- Closes the gear room of a hobby servo, holds the upper output bearing and fixes the servo to its panel.
- Datum: middle of the servo's base, y toward the cable end, z up.
- Panel and lower case meet it at z 26.8. Lower case: 40.4 × 19.7 mm at the seam, with a lip 39.5 × 18.8 mm and 0.8 high.
- Panel fixings up to 4 mm on 49.5 × 10; at most 60 mm overall.
- Four 2 mm tapping screws rise on 15.6 × 36.4 to z 33.7.
- Bearing 6 × 10 × 3 at y 10.1, from z 34.6. A 5.98 shaft passes out; its horn spline starts at z 38.7.
- Pins of 1.5 end at z 36.2, at y −1.2 and −10.7. Gears on them reach z 34.45.
- Widest gears: 17.25 at y 10.1, z 26.8 to 31.1; 15.5 at y −1.2, up to z 34.25.
- Label 15.4 × 10.6 × 0.2 on top.
- 0.31 N·m to the panel, 60 N sideways on the bearing.
- 200,000 yearly, indoors.

Bearing seat and mounting tabs are one piece, so the bearing's 60 N reaches the panel without crossing a seam. Glass-filled nylon is injection moulded for stiffness and for the threads that the screws tap. The mould parts under the tabs, with its gate on a tab's edge.

Side walls are about 1.2 mm. The roof rises into a hood only over the gears and bearing, and a round pocket clears the 15.5 mm wheel. The bearing slips into a 10.02 mm seat with about 1.1 mm of wall. The face above it is relieved over the inner ring, which must turn freely. A collar ends at z 38.6, just under the spline.

The pin sockets are 1.52 mm, so the case lowers over both pins by hand. Screw pilots of 1.7 mm give about 5.4 mm of full thread. The tabs are 2.4 mm thick, each with a sloping rib to the end wall. A 0.2 mm recess keeps the label's edges from being picked at.

The model, in FreeCAD:

```python
"""Top case."""

import math

import FreeCAD as App
import Part
from FreeCAD import Vector

LENGTH, WIDTH, CORNER = 40.8, 20.1, 1.2
DRAFT, STEEP_DRAFT = 0.6, 2  # long walls; short walls and bosses
TOP_WALL = 1.2
UPPER_SEAM = 26.8
SKIRT = 0.6
LIP_H = 0.8
EDGE = 0.2  # round on the outer edges
FOOT_BLEND = 0.25  # where tabs, hood and collar rise from the case
COVE = 0.4  # round in the inside corners
LEAD_IN = 0.3
SLIP = 0.02
SCREW_PITCH = (15.6, 36.4)
SCREW_PILOT = 1.7
PILOT_END = 34.2
COLUMN_R = 2.0
TAB_SPAN, TAB_W, TAB_T, TAB_CORNER = 54.4, 18.4, 2.4, 1.4
MOUNT_PITCH, MOUNT_D, MOUNT_SLOT = (10, 49.5), 4.5, 2.8  # standard servo bay, 49.5 x 10
GUSSET_W, GUSSET_H, GUSSET_L, GUSSET_ROUND = 1.2, 1.3, 6.4, 0.35
SHOULDER_Z, LEDGE_Z, LEDGE_IN = 34.7, 35.1, 0.65
HOOD_Z, HOOD_W, HOOD_FRONT, HOOD_R, HOOD_BLEND, ARC_R = 36.8, 17.6, -14.4, 9.8, 2.5, 6.1
PLATFORM_Z, PLATFORM_BACK, PLATFORM_CORNER = 37.3, -1.7, 0.6
BUMP_Y, BUMP_R, BUMP_BLEND = -1.5, 1.9, 0.6
LABEL_Y = (HOOD_FRONT + PLATFORM_BACK) / 2
LABEL_W, LABEL_L, LABEL_T, LABEL_CORNER, LABEL_PLAY = 15.4, 10.6, 0.2, 0.8, 0.1
STEP_D, STEP_Z, COLLAR_D, COLLAR_Z, COLLAR_BORE = 13, 37.9, 11, 38.6, 6.4
HOOD_WALL = 1.05
OUTPUT_Y, LAST_CENTRES, FIRST_CENTRES = 10.1, 11.3, 9.5
CENTRE_Y = OUTPUT_Y - LAST_CENTRES
MOTOR_Y = CENTRE_Y - FIRST_CENTRES
THIRD_WHEEL = (0.4, 37, -0.1)
ADDENDUM = 1
FIRST_FACE, SECOND_FACE, THIRD_FACE, OUTPUT_FACE = 1.2, 1.6, 2.8, 4.3  # widths of the gears' teeth, which set how high the gears reach
PIN_SOCKET = 1.52
HUB_D = 3.4
THRUST = 0.2
END_PLAY, WHEEL_GAP, TIP_ROOM = 0.15, 0.35, 0.2
FIRST_H = THRUST + FIRST_FACE + SECOND_FACE + 2 * WHEEL_GAP
THIRD_PINION_H = OUTPUT_FACE + WHEEL_GAP
THIRD_H = THIRD_PINION_H + THIRD_FACE + THRUST
DECK_Z = 22.9
PAD_H = 0.2
FIRST_Z = DECK_Z + PAD_H
THIRD_Z = FIRST_Z + FIRST_H
PIN_TOP = 36.2
UPPER_BEARING = (6, 10, 3)
UPPER_BEARING_Z = 34.6
SHAFT_PLAY = 0.15
SEAT_WALL = 1.1
RING_LAND = 0.55


def lean(height, angle=DRAFT):
    return height * math.tan(math.radians(angle))


def tip_radius(teeth):
    module, count, shift = teeth
    return module * (count / 2 + shift + ADDENDUM)


def grid(width, length):
    return [(x, y) for x in (-width / 2, width / 2) for y in (-length / 2, length / 2)]


def edges_at(shape, z):
    return [e for e in shape.Edges if abs(e.CenterOfMass.z - z) < 1e-4]


def rounded(shape, z, radius):
    """The shape with its edges at one height filleted."""
    return shape.makeFillet(radius, edges_at(shape, z))


def drawn(arcs, z, inward=0.0):
    """A closed wire of arcs (x, y, radius, first angle, last angle) joined by lines, all moved inward.

    The arcs follow each other counterclockwise round the outline; hollow ones run clockwise."""
    rounds = []
    for x, y, radius, first, last in arcs:
        r = radius - inward if last > first else radius + inward
        angles = [math.radians(a) for a in (first, (first + last) / 2, last)]
        rounds.append([Vector(x + r * math.cos(a), y + r * math.sin(a), z) for a in angles])
    edges = []
    for points, following in zip(rounds, rounds[1:] + rounds[:1]):
        edges.append(Part.Arc(*points).toShape())
        if points[2].distanceToPoint(following[0]) > 1e-6:
            edges.append(Part.LineSegment(points[2], following[0]).toShape())
    return Part.Wire(edges)


def drafted(arcs, z, amount, angle=DRAFT):
    """The outline drawn up or down, its walls leaning in by the angle (out, if that is negative)."""
    far = drawn(arcs, z + amount, lean(abs(amount), angle))
    return Part.makeLoft([drawn(arcs, z), far], True, True)


def bar(x, y, length, width, low, high, angle):
    """A bar along y, its sides leaning in from the width at its foot."""
    foot, head = width / 2, width / 2 - lean(high - low, angle)
    points = [Vector(x - foot, y, low), Vector(x + foot, y, low), Vector(x + head, y, high), Vector(x - head, y, high)]
    return Part.Face(Part.makePolygon(points + points[:1])).extrude(Vector(0, length, 0))


def rounded_rectangle(width, length, corner, x=0, y=0):
    a, b = width / 2 - corner, length / 2 - corner
    return [
        (x + a, y + b, corner, 0, 90),
        (x - a, y + b, corner, 90, 180),
        (x - a, y - b, corner, 180, 270),
        (x + a, y - b, corner, 270, 360),
    ]


def case_outline(inset=0.0):
    return rounded_rectangle(WIDTH - 2 * inset, LENGTH - 2 * inset, max(CORNER - inset, 0.6))


def corner_blocks(z, height, radius):
    """Four blocks that run from round each screw out past the case's corners."""
    size = 10
    places = grid(*(pitch + size - 2 * radius for pitch in SCREW_PITCH))
    return [drafted(rounded_rectangle(size, size, radius, x, y), z, height, -DRAFT) for x, y in places]


def hood_outline(inset=0.0):
    """The raised hood: round over the output gear, straight over the third gear, and an arc over the second."""
    side, front = HOOD_W / 2 - inset, HOOD_FRONT + inset
    corner = PLATFORM_CORNER
    big_r = HOOD_R - 1.5 * inset  # the wall is thicker round the bearing
    blend = HOOD_BLEND + inset
    blend_x = side + blend
    blend_y = OUTPUT_Y - math.sqrt((big_r + blend) ** 2 - blend_x ** 2)
    a = math.degrees(math.acos(blend_x / (big_r + blend)))
    arc_r, cove = ARC_R - inset, COVE + inset
    cove_y = front - cove
    cove_x = math.sqrt((arc_r + cove) ** 2 - (MOTOR_Y - cove_y) ** 2)
    b = math.degrees(math.acos(cove_x / (arc_r + cove)))
    return [
        (0, OUTPUT_Y, big_r, -a, 180 + a),
        (-blend_x, blend_y, blend, a, 0),
        (corner - side, front + corner, corner, 180, 270),
        (-cove_x, cove_y, cove, 90, b),
        (0, MOTOR_Y, arc_r, 180 + b, 360 - b),
        (cove_x, cove_y, cove, 180 - b, 90),
        (side - corner, front + corner, corner, 270, 360),
        (blend_x, blend_y, blend, 180, 180 - a),
    ]


def platform_outline():
    """The label platform, with the bump over the centre pin."""
    right, left, front_left, front_right = rounded_rectangle(
        HOOD_W, PLATFORM_BACK - HOOD_FRONT, PLATFORM_CORNER, y=LABEL_Y
    )
    blend_y = PLATFORM_BACK + BUMP_BLEND
    blend_x = math.sqrt((BUMP_R + BUMP_BLEND) ** 2 - (blend_y - BUMP_Y) ** 2)
    a = math.degrees(math.asin((blend_y - BUMP_Y) / (BUMP_R + BUMP_BLEND)))
    return [
        (0, BUMP_Y, BUMP_R, a, 180 - a),
        (-blend_x, blend_y, BUMP_BLEND, -a, -90),
        left,
        front_left,
        front_right,
        right,
        (blend_x, blend_y, BUMP_BLEND, 270, 180 + a),
    ]


tab_top, lip_top, hood_foot = UPPER_SEAM + TAB_T, UPPER_SEAM + LIP_H, SHOULDER_Z - EDGE
ceiling, hood_ceiling = LEDGE_Z - TOP_WALL, HOOD_Z - HOOD_WALL
seat_top = UPPER_BEARING_Z + UPPER_BEARING[2] + SHAFT_PLAY
socket_z = THIRD_Z + THIRD_H + END_PLAY

# body, ledge and hood
top = rounded(drafted(case_outline(), UPPER_SEAM, SHOULDER_Z - UPPER_SEAM), SHOULDER_Z, EDGE)
ledge = rounded(drafted(case_outline(LEDGE_IN), SHOULDER_Z, LEDGE_Z - SHOULDER_Z, STEEP_DRAFT), LEDGE_Z, EDGE)
top = top.fuse(ledge).removeSplitter()
hood = rounded(drafted(hood_outline(), hood_foot, HOOD_Z - hood_foot), HOOD_Z, EDGE)
top = top.fuse(hood).removeSplitter()

# blend round the hood's foot, as far as the ledge reaches
blend = Part.Face(drawn(case_outline(-1), LEDGE_Z - EDGE)).extrude(Vector(0, 0, EDGE)).fuse(hood)
foot = [
    e for e in edges_at(blend, LEDGE_Z)
    if abs(e.CenterOfMass.x) < WIDTH / 2 and abs(e.CenterOfMass.y) < LENGTH / 2
]
reach = Part.Face(drawn(case_outline(LEDGE_IN + FOOT_BLEND), LEDGE_Z - EDGE)).extrude(Vector(0, 0, EDGE + 2 * FOOT_BLEND))
blend = blend.makeFillet(FOOT_BLEND, foot).common(reach)
top = top.fuse(blend).removeSplitter()

# label platform, with the bump over the centre pin
raised = rounded(drafted(platform_outline(), hood_foot, PLATFORM_Z - hood_foot), PLATFORM_Z, EDGE)
top = top.fuse(raised).removeSplitter()
recess = rounded_rectangle(LABEL_W + 2 * LABEL_PLAY, LABEL_L + 2 * LABEL_PLAY, LABEL_CORNER + LABEL_PLAY, y=LABEL_Y)
top = top.cut(drafted(recess, PLATFORM_Z, -LABEL_T, STEEP_DRAFT))

# stepped collar
for d, low, high in ((STEP_D, HOOD_Z, STEP_Z), (COLLAR_D, STEP_Z, COLLAR_Z)):
    step = Part.makeCone(d / 2, d / 2 - lean(high - low, STEEP_DRAFT), high - low, Vector(0, OUTPUT_Y, low))
    top = top.fuse(rounded(step, high, EDGE)).removeSplitter()
    foot = [e for e in edges_at(top, low) if abs(e.Length - math.pi * d) < 1e-4]
    top = top.makeFillet(FOOT_BLEND, foot)

# mounting tabs and their gussets
tabs = drafted(rounded_rectangle(TAB_W, TAB_SPAN, TAB_CORNER), UPPER_SEAM, TAB_T)
for x, y in grid(*MOUNT_PITCH):
    tabs = tabs.cut(Part.makeCone(MOUNT_D / 2, MOUNT_D / 2 + lean(TAB_T), TAB_T, Vector(x, y, UPPER_SEAM)))
for x, y in grid(MOUNT_PITCH[0], TAB_SPAN):
    tabs = tabs.cut(bar(x, y - MOUNT_D / 2, MOUNT_D, MOUNT_SLOT, UPPER_SEAM, tab_top, -DRAFT))
tabs = rounded(tabs, tab_top, EDGE)
top = top.fuse(tabs).removeSplitter()

root, sole = LENGTH / 2 - EDGE, tab_top - TAB_T / 2
profile = Part.makePolygon([
    Vector(-GUSSET_W, root, sole),
    Vector(-GUSSET_W, root + GUSSET_L, sole),
    Vector(-GUSSET_W, root + GUSSET_L, tab_top),
    Vector(-GUSSET_W, root, tab_top + GUSSET_H),
    Vector(-GUSSET_W, root, sole),
])
sole_w = GUSSET_W + 2 * lean(tab_top - sole, STEEP_DRAFT)
gusset = Part.Face(profile).extrude(Vector(2 * GUSSET_W, 0, 0))
gusset = gusset.common(bar(0, root, GUSSET_L, sole_w, sole, tab_top + 2 * GUSSET_H, STEEP_DRAFT))
gusset = rounded(gusset, tab_top + GUSSET_H / 2, GUSSET_ROUND)

# blend along the tab's root
toe = LENGTH / 2 - lean(TAB_T + FOOT_BLEND) + FOOT_BLEND
end_x = WIDTH / 2 - CORNER
diagonal = FOOT_BLEND * math.sqrt(0.5)
inner_low, inner_high = Vector(-end_x, root, tab_top), Vector(-end_x, root, tab_top + FOOT_BLEND)
arc_low, arc_high = Vector(-end_x, toe, tab_top), Vector(-end_x, toe - FOOT_BLEND, tab_top + FOOT_BLEND)
arc_mid = Vector(-end_x, toe - diagonal, tab_top + FOOT_BLEND - diagonal)
profile = Part.Wire([
    Part.LineSegment(inner_low, arc_low).toShape(),
    Part.Arc(arc_low, arc_mid, arc_high).toShape(),
    Part.LineSegment(arc_high, inner_high).toShape(),
    Part.LineSegment(inner_high, inner_low).toShape(),
])
root_blend = Part.Face(profile).extrude(Vector(2 * end_x, 0, 0))
gusset = gusset.fuse(root_blend).removeSplitter()
top = top.fuse(gusset).removeSplitter()
top = top.fuse(gusset.mirror(Vector(0, 0, 0), Vector(0, 1, 0))).removeSplitter()

# gear room
top = top.cut(drafted(case_outline(SKIRT), UPPER_SEAM, LIP_H, STEEP_DRAFT))
room = drafted(rounded_rectangle(WIDTH - 2 * TOP_WALL, LENGTH - 2 * TOP_WALL, CORNER), lip_top, ceiling - lip_top)
for block in corner_blocks(lip_top, ceiling - lip_top, COLUMN_R):
    room = room.cut(block)
top = top.cut(rounded(room, ceiling, COVE))
hood_room = drafted(hood_outline(HOOD_WALL), ceiling, hood_ceiling - ceiling, STEEP_DRAFT)
top = top.cut(rounded(hood_room, hood_ceiling, COVE))
top = top.cut(Part.makeCylinder(tip_radius(THIRD_WHEEL) + TIP_ROOM, socket_z - ceiling, Vector(0, CENTRE_Y, ceiling)))
for x, y in grid(*SCREW_PITCH):
    place = Vector(x, y, lip_top)
    top = top.cut(Part.makeCylinder(SCREW_PILOT / 2, PILOT_END - lip_top, place))
    top = top.cut(Part.makeCone(SCREW_PILOT / 2 + LEAD_IN, SCREW_PILOT / 2, LEAD_IN, place))

# sockets for the two gear pins
for y in (CENTRE_Y, MOTOR_Y):
    place = Vector(0, y, socket_z)
    hub_h = hood_ceiling - socket_z
    top = top.fuse(Part.makeCone(HUB_D / 2, HUB_D / 2 + lean(hub_h, 5), hub_h, place)).removeSplitter()
    top = top.cut(Part.makeCylinder(PIN_SOCKET / 2, PIN_TOP + END_PLAY - socket_z, place))
    top = top.cut(Part.makeCone(PIN_SOCKET / 2 + LEAD_IN, PIN_SOCKET / 2, LEAD_IN, place))

# seat of the upper bearing, relieved over its inner ring
seat_r = (UPPER_BEARING[1] + SLIP) / 2
place = Vector(0, OUTPUT_Y, socket_z)
seat = Part.makeCone(seat_r + SEAT_WALL, seat_r + SEAT_WALL + 0.1, hood_ceiling - socket_z, place)
top = top.fuse(seat).removeSplitter()
top = top.cut(Part.makeCylinder(seat_r, seat_top - socket_z, place))
top = top.cut(Part.makeCone(seat_r + LEAD_IN, seat_r, LEAD_IN, place))
place = Vector(0, OUTPUT_Y, seat_top)
top = top.cut(Part.makeCone(seat_r - RING_LAND, seat_r - RING_LAND - 0.2, 0.15, place))
top = top.cut(Part.makeCone(COLLAR_BORE / 2 + 0.05, COLLAR_BORE / 2, COLLAR_Z - seat_top, place))

result = top.removeSplitter()
Part.show(result)
```
